A small spindle carries the code disc of a motor's encoder and is turned by a coupling at up to 3,000 rpm, without backlash. Taking the front face of the front bearing as zero, two bearings of 8 mm bore with 10.5 mm inner rings fill 0 to 13 mm, and the disc's hub, also of 8 mm bore, fills 13 to 19 mm; a circuit board follows at 19.9 mm. The coupling, 14 mm across, has a slot 3.95 mm wide from −6.2 to −2.7 mm and needs 0.3 mm of free play lengthwise, the housing round it is 16 mm wide at the bearing, and the yearly need is 6,000.

Everything except the drive is round and small, so it is turned from 303 stainless bar, which cuts freely and won't rust.

The journal is 7.97 mm, leaving 0.03 mm for the compound that bonds bearings and hub. No press fit then loads such light bearings. It runs 19 mm to the end of the hub, 0.9 mm short of the board.

In front, a 14 mm head matches the coupling. A step 10.4 mm across and 0.5 mm long separates it from the bearing, so that it touches only the inner ring.

Across the head's end is a milled tongue, 4 mm wide and 3.5 mm high. It is 0.05 mm tight in the slot, which takes out the backlash. Chamfers of 0.5 mm lead it in, because it is fitted unseen. Its tip stays 0.3 mm off the slot's floor, so the coupling can't bottom on it; only the friction of the tight slot still reaches the bearings.

The part in OpenSCAD (millimetres):

```openscad
/*
Encoder spindle.

z = 0 is the tongue's tip, and z runs toward the circuit board; the front face of the front bearing, the brief's zero, is at z = 5.9.
A name that ends in _AT is a depth behind the motor's mounting face.
*/

$fn = 96;
eps = 0.01;

COUPLING_D = 14;
COUPLING_L = 9;
COUPLING_AT = 181.3;
DRIVE_W = 4;
DRIVE_H = 3.5;
DRIVE_LEAD = 0.5;
COUPLING_FLOAT = 0.3;
SPINDLE_BEARING = [8, 16, 5];
SPINDLE_BEARING_AT = 193;
HUB_NOSE = 10.4;
SPINDLE_END_AT = 212;

// The section of a round piece from [radius, z] points, closed along the axis.
module bore_section(points) {
    polygon(concat([[0, points[0][1]]], points, [[0, points[len(points) - 1][1]]]));
}

// What is milled from a round end that begins at z = 0, to leave a tongue along x with a lead-in on each flank.
module drive_tongue_flats() {
    flank = DRIVE_W / 2;
    rotate([90, 0, 90])
        linear_extrude(height = 2 * COUPLING_D, center = true)
            for (side = [0, 1])
                mirror([side, 0, 0])
                    polygon([
                        [flank - DRIVE_LEAD, -eps],
                        [COUPLING_D, -eps],
                        [COUPLING_D, DRIVE_H],
                        [flank, DRIVE_H],
                        [flank, DRIVE_LEAD],
                        [flank - DRIVE_LEAD, 0]
                    ]);
}

SPINDLE_AT = COUPLING_AT + COUPLING_L - DRIVE_H + COUPLING_FLOAT;
SPINDLE_L = SPINDLE_END_AT - SPINDLE_AT;
SPINDLE_HEAD = SPINDLE_BEARING_AT - SPINDLE_AT;
SPINDLE_R = (SPINDLE_BEARING[0] - 0.03) / 2;  // bearings and hub are bonded on
SPINDLE_PROFILE = [
    [SPINDLE_R - 0.4, SPINDLE_L],
    [SPINDLE_R, SPINDLE_L - 0.7],
    [SPINDLE_R, SPINDLE_HEAD],
    [HUB_NOSE / 2, SPINDLE_HEAD],
    [HUB_NOSE / 2, SPINDLE_HEAD - 0.5],
    [COUPLING_D / 2, SPINDLE_HEAD - 0.5],
    [COUPLING_D / 2, 0]
];

module spindle() {
    difference() {
        rotate_extrude() bore_section(SPINDLE_PROFILE);
        drive_tongue_flats();
    }
}

spindle();
```
